The middle one of five push keys on a toy's chest; a child holds it down to speak. Datum: the key's axis and the inner face of the shell round its opening; "front" is toward the child.
- Opening: round, 10.2 mm at the datum, slightly narrower in front. The outer surface lies 9.1 mm in front.
- A notch in the opening's edge, 1.7 mm wide, reaches a radius of 5.8 mm and 2.75 mm forward, at 45 degrees up to the right.
- Flanges of the neighbouring keys begin at a radius of 6.25 mm.
- Behind: a rubber pad, 4 mm across, on a springy rubber roof over a switch, with its free face 1.15 mm back. Press it in by 0.45 mm at rest.
- A stop frame with a window 8.1 mm square lies 2.2 mm back. Travel: 1.2 mm.
- A 70 N push must end on the frame.
- It can't fall out or turn, and is known by touch.
- 60,000 a year.

Two opposite limits fix this key: it must not leave through the front, and a hard push must not reach what lies behind the pad. One flange does both. It is 1 mm thick and 11.3 mm across, wider than the opening, and meets the stop after 1.2 mm. Round the square window it bears on about 35 mm², so 70 N gives 2 MPa.

The cap is 9.7 mm across, with 0.25 mm of play all round, and stands 0.8 mm proud of the surface. It is hollow, with a 1.1 mm wall and a 1.4 mm top, to avoid a thick lump of plastic. A cross inside ends 1.6 mm behind the datum and presses the pad in by 0.45 mm.

A lug 1.2 mm wide keeps the symbol upright: a microphone in 0.3 mm relief. Injection moulded in ABS, it needs no slide.

CAD program (FreeCAD, mm):

```python
"""Talk key, drawn in its place in the toy, which stands on z = 0.

The brief's datum lies at x = 0, y = -32.5, z = 50.5. The front is toward -y, and up is +z.
"""

import math
import FreeCAD as App
import Part
from FreeCAD import Vector

DRAFT = 0.6  # degrees, on the cap's sides, its hollow and the cross
LEAN = math.tan(math.radians(DRAFT))
TORSO = (41.7, 39, 51, 36, 2.6)
KEY_Z = 50.5
KEY_HIGH = 1.8
KEY_CENTRE_R, KEY_PLAY = 5.1, 0.25
SYMBOL_HIGH, SYMBOL_LINE = 0.3, 0.5
KEY_WELL_Y = -32.5
KEY_TOP, KEY_WALL, KEY_FLANGE, KEY_FLANGE_T, KEY_STEM, KEY_CROSS, KEY_LUG = 1.4, 1.1, 0.8, 1, 5, 3.2, 1.2
SWITCH_H = 5
KEY_LUG_TURN = 45  # from the key's middle: no key fits another's opening
KEY_FREE = 0.3
BUFFER_T = 2
MAIN_Y = -23.6
FRONT = Vector(0, -1, 0)


def blade(x, z, tip, root, wide, high):
    """A rib along y, wide x high at its tip and growing by the draft toward its root in front."""
    grow = (tip - root) * LEAN
    return Part.makeWedge(
        x - wide / 2 - grow, root, z - high / 2 - grow, z - high / 2, x - wide / 2,
        x + wide / 2 + grow, tip, z + high / 2 + grow, z + high / 2, x + wide / 2,
    )


def egg(sizes, inset):
    """Half the outline of the torso, in y and z, that far under the skin."""
    radius, widest, rise, drop, full = sizes
    points = []
    for degrees in range(-80, 81, 10):
        high, n = (rise, 2) if degrees >= 0 else (-drop, full)
        c, s = math.cos(math.radians(degrees)), abs(math.sin(math.radians(degrees)))
        reach = (c**n + s**n) ** (-1 / n)
        normal = Vector(0, c ** (n - 1) / radius, s ** (n - 1) / high)
        normal.normalize()
        points.append(Vector(0, radius * reach * c, widest + high * reach * s) - normal * inset)
    skin = Part.BSplineCurve()
    skin.interpolate(points)
    rest = Part.makePolygon([points[-1], Vector(0, 0, points[-1].z), Vector(0, 0, points[0].z), points[0]])
    return Part.Face(Part.Wire([skin.toShape()] + rest.Edges))


def torso_egg(inset):
    """The whole round torso, that far under the skin."""
    return egg(TORSO, inset).revolve(Vector(0, 0, 0), Vector(0, 0, 1), 360)


def key_prism(inset, back):
    """The outline drawn forward from y = back, narrowing by the draft."""
    length = 14
    radius = KEY_CENTRE_R - inset
    return Part.makeCone(radius, radius - length * LEAN, length, Vector(0, back, KEY_Z), FRONT)


def key_lug():
    """Keeps the round key upright"""
    long, deep = 2 * KEY_FLANGE - 0.2, 2.5
    corner = Vector(KEY_CENTRE_R - KEY_PLAY - long / 2, KEY_WELL_Y - deep, -KEY_LUG / 2)
    lug = Part.makeBox(long, deep, KEY_LUG, corner)
    lug.rotate(Vector(0, 0, 0), FRONT, KEY_LUG_TURN)
    lug.translate(Vector(0, 0, KEY_Z))
    return lug


def arc(*points):
    """An arc through three points, given in x and z."""
    return Part.Arc(*[Vector(x, 0, z) for x, z in points]).toShape()


def slot(z, high, wide):
    """The outline of an upright slot with its middle at that height."""
    r = wide / 2
    low, top = z - high / 2 + r, z + high / 2 - r
    return Part.Face(Part.Wire([
        arc((-r, low), (0, low - r), (r, low)),
        Part.makeLine(Vector(r, 0, low), Vector(r, 0, top)),
        arc((r, top), (0, top + r), (-r, top)),
        Part.makeLine(Vector(-r, 0, top), Vector(-r, 0, low)),
    ]))


def key_symbol(length):
    """The relief on a key, about the key's middle."""
    line = SYMBOL_LINE
    # a microphone in its cradle
    microphone = slot(0.7, 4.6, 2.6).extrude(FRONT * length)
    microphone = microphone.cut(slot(0.7, 4.6 - 2 * line, 2.6 - 2 * line).extrude(FRONT * length))
    z, r = -0.4, 2.1
    inner, outer = r - line / 2, r + line / 2
    cradle = Part.Face(Part.Wire([
        arc((-outer, z), (0, z - outer), (outer, z)),
        arc((outer, z), (r, z + line / 2), (inner, z)),
        arc((inner, z), (0, z - inner), (-inner, z)),
        arc((-inner, z), (-r, z + line / 2), (-outer, z)),
    ])).extrude(FRONT * length)
    return microphone.fuse(cradle)


back = KEY_WELL_Y + KEY_FLANGE_T
relief = key_symbol(12).translated(Vector(0, -35, KEY_Z))
relief = relief.common(torso_egg(-KEY_HIGH - SYMBOL_HIGH))

# a cross that bears on the rubber pad
tip = MAIN_Y - SWITCH_H - BUFFER_T - KEY_FREE
stem = blade(0, KEY_Z, tip, -46, KEY_CROSS, KEY_WALL).fuse(blade(0, KEY_Z, tip, -46, KEY_WALL, KEY_STEM))
stem = stem.removeSplitter()

hollow = key_prism(KEY_PLAY + KEY_WALL, back).common(torso_egg(KEY_TOP - KEY_HIGH)).cut(stem)

key = key_prism(KEY_PLAY, KEY_WELL_Y).common(torso_egg(-KEY_HIGH))
rim = [e for e in key.Edges if e.CenterOfMass.y < -40]
key = key.makeFillet(0.4, rim)
key = key.fuse(relief)
# the flange keeps the key in
flange = Part.makeCylinder(KEY_CENTRE_R - KEY_PLAY + KEY_FLANGE, KEY_FLANGE_T, Vector(0, back, KEY_Z), FRONT)
key = key.fuse(flange).fuse(key_lug()).removeSplitter()
key = key.cut(hollow)
stem_end = stem.common(Part.makeBox(20, 10, 20, Vector(-10, back, KEY_Z - 10)))
key = key.fuse(stem_end).removeSplitter()

result = key
Part.show(result)
```
